A small outrunner motor needs the ring that holds its magnets and closes their magnetic circuit. Measure from the ring's lower end, which rests on the aluminium bell cap.

The cap's spigot is 13.14 mm across and enters the ring as a press fit; there is a small tool radius at its root. Twelve magnets are bonded inside, from 1.1 to 5.1 mm up. Each weighs 0.065 g and measures 2.6 x 4 mm on its face; together they are 13.06 mm across. The motor's fixed foot starts 6.4 mm up. The cap's rim will follow your outside diameter.

The bell may reach 91,000 rpm with no propeller on. Keep it light, since it has to change speed fast. It lives in damp air. 80,000 a year.

The ring has to be magnetic steel, and free-cutting 11SMnPb30 turns fast. I start from tube, bore and turn it in one chucking so that the wall is even, and blacken it against damp. Blackening alone hardly stops rust, so the ring also gets a wipe of oil, but only after all the bonding in the bell is done.

The 13.10 mm bore is 0.04 mm under the spigot and leaves a glue gap round the magnets. The outside is 14.2 mm, a 0.55 mm wall, and the ring is 5.3 mm high, which covers the magnets and stays 1.1 mm below the foot. Half a magnet's flux crosses this section. At 0.8 T that gives 0.8 x 1.3 x 4 / (0.55 x 5.3) = 1.4 T, so I don't go much thinner.

Spinning is mild by comparison. At 91,000 rpm the magnets add 23 MPa to the 33 MPa from the ring's own mass. The press fit's stress comes on top at the cap end.

A 0.25 mm chamfer there leads the spigot in and clears its root radius.

The part in CadQuery (millimetres):

```python
"""Rotor yoke. Its lower end, which rests on the bell cap, is at z = -8.4; z = 0 is the upper face of the motor's fixed foot."""

import cadquery as cq

EDGE = 0.15
BELL_D, YOKE_BORE, YOKE_TOP, YOKE_H = 14.2, 13.1, -3.1, 5.3
YOKE_END = YOKE_TOP - YOKE_H
YOKE_CHAMFER = 0.25  # leads the spigot in and clears the radius at its root

r, bore = BELL_D / 2, YOKE_BORE / 2

# half section, through points (radius, z)
yoke = (
    cq.Workplane("XZ")
    .polyline([
        (bore, YOKE_END + YOKE_CHAMFER),
        (bore + YOKE_CHAMFER, YOKE_END),
        (r, YOKE_END),
        (r, YOKE_TOP - EDGE),
        (r - EDGE, YOKE_TOP),
        (bore + EDGE, YOKE_TOP),
        (bore, YOKE_TOP - EDGE),
    ])
    .close()
    .revolve(360, (0, 0, 0), (0, 1, 0))
)

result = yoke
```
